- Holds 40 porous abrasive flaps on the hub of a drum that turns at 3,000 rpm.
- Datum: the drum's axis and mid-length. The hub is a nylon cylinder, 50 mm in diameter and 100 mm long. It has two opposite half-round grooves, 1.2 mm deep and 80 mm long, centred on mid-length.
- Flap roots stand on the hub, each 3.9 mm thick there and 99.5 mm long. The web is open enough to soak.
- A label sticks on one end, so that end must finish flush with the hub.
- Nothing hard may lie beyond 65 mm diameter.
- Each flap pulls outward with 45 N. A snag brings 10 N·m.
- The flaps must stay on even if the joint to the hub lets go.
- Wet or dry use; 100,000 drums a year.

One ring has to grip every root and still hold if it comes loose from the hub. I use a two-part cast epoxy, laid on the hub as a thick paste and cured in place after the roots are pressed through it. A thin resin would run down the hub and soak outward into the working web.

The ring fills the space from 50 to 58 mm diameter, 4 mm deep, well inside the 65 mm limit. With no bond at all, it carries 40 × 45 / (2π × 4 × 100) = 0.7 MPa in hoop.

It also fills the hub's two grooves. These ribs alone take the snag: 10 N·m at 25 mm radius is 400 N, over 2 × 1.2 × 80 mm, or 2.1 MPa. Their closed ends stop the ring sliding along. It runs the full 100 mm, flush with both hub ends, which gives the label a flat seat.

The part in FreeCAD (millimetres):

```python
"""Adhesive."""

import FreeCAD as App
import Part
from FreeCAD import Vector

WIDTH = 100
CORE_D = 50  # parallel, a seat for the flap roots from end to end
GROOVES, GROOVE_R, GROOVE_L = 2, 1.2, 80  # opposite each other; they key the adhesive round and along the core
POTTED = 4  # depth of root that is set in resin, where flap and adhesive share their room
ROOT_R = CORE_D / 2


def core_outside():
    """The grooved barrel that the adhesive covers, centred on the origin."""
    barrel = Part.makeCylinder(CORE_D / 2, WIDTH, Vector(0, 0, -WIDTH / 2))
    groove = Part.makeCylinder(GROOVE_R, GROOVE_L, Vector(CORE_D / 2, 0, -GROOVE_L / 2))
    for i in range(GROOVES):
        barrel = barrel.cut(groove.rotated(Vector(0, 0, 0), Vector(0, 0, 1), i * 360 / GROOVES))
    return barrel


sleeve = Part.makeCylinder(ROOT_R + POTTED, WIDTH, Vector(0, 0, -WIDTH / 2))
sleeve = sleeve.cut(core_outside())

result = sleeve.removeSplitter()
Part.show(result)
```
